Three servo cylinders need their moving rod. It joins a bronze nut carrier inside the cylinder to a ball stud outside.

All lengths run from the carrier's front face. The carrier has an internal M15 x 1 thread, of which the front 12 mm are free. The ball's centre must lie 285 mm in front of that face. The stud has an M12 x 1 thread, 14 mm long, and its shoulder sits 30 mm behind the ball's centre. A 10 mm ball screw comes through the carrier and, with the cylinder closed, reaches 176 mm past its face; it must turn freely. In front, the rod slides through a composite bush of 16 mm bore and a rubber wiper.

Force is 3,300 N rated and 4,500 N peak, pushing and pulling. From pivot to ball the extended cylinder measures 455 mm. The stroke is 180 mm, at 25 mm/s.

The ball screw has to disappear into the rod, so it is a tube. An 11 mm bore clears the 10 mm screw by 0.5 mm all round and is also the core size for the stud's M12 x 1 thread, so one bore serves both. That thread is 16 mm deep for a 14 mm stud.

The material is drawn C45 tube with turned ends. The outside is ground to 15.92 mm and hard-chromed, to run at 0.04 mm play in the bush and to last under the wiper.

The rear has an M15 x 1 thread on a 10 mm nose, with a shoulder that shuts on the carrier. From there the rod is 255 mm long, so that with the stud's 30 the ball comes to 285; overall it measures 265.

The weakest section is the run-out behind the rear thread, 13.5 mm over the 11 mm bore: 4,500 N / 48 mm² = 94 MPa. Taken as a strut 455 mm long, the tube buckles at about 24 kN.

The part in CadQuery (millimetres):

```python
"""Third module rod. It stands on z = 0 with the end of its rear thread; the carrier's front face lies at z = 10."""

import cadquery as cq

EDGE = 0.5  # lead-ins and broken edges
RUN = 0.04  # off a shaft in a composite bush
CHROME = 0.02
SPIGOT = 3  # centres the barrel
HOUSING = 30
OVERRUN = 4


class SMALL:
    """The outer legs of modules 3 to 6, and their joints. Places along the cylinder, such as pivot and retracted, count from the floor of the belt's room at its rear, not from the rod's end."""
    case = 34
    nut_length, nut_thread, nose = 24, (15, 1), 10
    rod, rod_bore, stud_thread, stud_thread_length = 16, 11, (12, 1), 14
    # ball joint
    stud_length = 30


class THIRD_LEG(SMALL):
    retracted = 402


def barrel_start(s):
    return s.case + HOUSING


def carrier_length(s):
    return s.nut_length + 2 * s.nose + 2


def carrier_home(s):
    return barrel_start(s) + SPIGOT + OVERRUN


def rod_length(s):
    return s.retracted - s.stud_length - carrier_home(s) - carrier_length(s) + s.nose


def relief(thread):
    """Diameter and width of the run-out behind a male thread."""
    d, pitch = thread
    return d - 1.5 * pitch, 2 * pitch


def ring(profile):
    """A hollow round piece from its whole half section."""
    return cq.Workplane("XZ").polyline(profile).close().revolve(360, (0, 0, 0), (0, 1, 0))


def rod_diameter(s):
    """Ground, before the chrome goes on."""
    return s.rod - RUN - 2 * CHROME


def rod_tap(s):
    return s.stud_thread_length + 2


s = THIRD_LEG

(d, pitch), (neck, width), r, top = s.nut_thread, relief(s.nut_thread), rod_diameter(s) / 2, rod_length(s)
thread, hole = s.stud_thread[0] / 2, s.rod_bore / 2

result = ring([
    (hole, 0), (d / 2 - pitch, 0), (d / 2, pitch), (d / 2, s.nose - width),
    (neck / 2, s.nose - width), (neck / 2, s.nose), (r, s.nose),
    (r, top - 1.5), (r - EDGE, top), (thread, top),
    (thread, top - rod_tap(s)), (hole, top - rod_tap(s)),
])
```
